- Job: takes the scraping when a small pipe crawler grounds on stones or a stepped joint, and is replaced when worn.
- Needed: 200 a year.
- It lies against the hull's flat belly, which runs from x = -114 to 111 and is 68 mm wide. Datum: x from the middle axle, y from the centre line.
- The belly has four M3 threads, 5.8 mm deep, at x = -34 and 56, y = ±26.
- The belly is 14 mm above a flat floor. At least 7 mm must stay free under the plate.
- Wheels turn outside y = ±41.
- Load: the crawler's weight, 80 N, sliding at up to 32 m/min in either direction.
- Wet sewer with grit and ammonia. The crawler is carried by hand, so grams count.

The 14 mm under the belly has to be shared between wear stock and clearance. I give the plate 6 mm, which leaves 8 mm free.

It is milled from 6061 and nickel-plated. At 200 x 64 mm it weighs about 0.2 kg; in stainless it would be nearly three times that.

All four lower edges are chamfered, so the plate rides up over a low lip in both directions and doesn't catch sideways on the pipe's curve. At the front and rear the chamfer is 5.5 mm. One of 4 mm would leave these edges upright for 2 mm, from 12 to 14 mm above the floor, and a stone or lip between the wheels that is more than 12 mm high would catch there. With 5.5 mm only the last 0.5 mm is upright, so what catches must be more than 13.5 mm high. The long edges have 4 mm, since the screw heads lie close to them. The screw heads sit in counterbores 3 mm deep. A button head 1.65 mm high then lies 1.35 mm below the surface, and the plate can wear by that much before the heads touch the ground. The 3 mm left under each head lets an M3 x 8 screw reach 5 mm into the hull.

CAD program (build123d, mm):

```python
"""Skid plate."""

from build123d import *

CLEAR = {1.6: 1.8, 2: 2.2, 2.5: 2.7, 3: 3.4, 4: 4.5, 5: 5.5}
SIDES = (-1, 1)
SKID_X = (-89, 111)
SKID_Y = 32
SKID_T = 6
SKID_BEVEL = 4  # long edges
SKID_RAMP = 5.5  # front and rear edges, which meet stones and lips
SKID_SEAT = 3
SKID_SCREWS = [(x, s * 26) for s in SIDES for x in (-34, 56)]
UP = (0, 0, 1)


def facing(at, way, x_dir=None):
    return Location(Plane(origin=at, x_dir=x_dir, z_dir=way))


def outline(plane, points):
    """A polygon; a third number rounds that corner."""
    with BuildSketch(plane) as sketch:
        Polygon(*[p[:2] for p in points], align=None)
        for x, y, r in (p for p in points if len(p) > 2):
            fillet(sketch.vertices().sort_by_distance((x, y, 0))[0], r)
    return sketch.sketch


def holes(spots, into, *steps):
    """Stepped holes: (diameter, depth) from the mouth inward, or (diameter, depth, diameter there) for a taper."""
    points, top = [(0, 0, 0)], 0
    for d, depth, *end in steps:
        points += [p for p in ((d / 2, 0, top), ((end or [d])[0] / 2, 0, depth)) if p != points[-1]]
        top = depth
    cutter = Solid.revolve(Face(Wire.make_polygon(points + [(0, 0, top)] * bool(points[-1][0]))), 360, Axis.Z)
    add([cutter.moved(facing(spot, into)) for spot in spots], mode=Mode.SUBTRACT)


with BuildPart() as plate:
    extrude(outline(Plane.XY, [(SKID_X[0], -SKID_Y), (SKID_X[1], -SKID_Y), (SKID_X[1], SKID_Y), (SKID_X[0], SKID_Y)]), -SKID_T)
    chamfer(plate.edges().group_by(Axis.Z)[0].filter_by(Axis.X), SKID_BEVEL)
    for s, x in zip(SIDES, SKID_X):
        extrude(outline(Plane.XZ, [(x, SKID_RAMP - SKID_T), (x, -SKID_T), (x - s * SKID_RAMP, -SKID_T)]), SKID_Y, both=True, mode=Mode.SUBTRACT)
    holes([(x, y, -SKID_T) for x, y in SKID_SCREWS], UP, (6.2, SKID_SEAT), (CLEAR[3], SKID_T))

result = plate.part
```
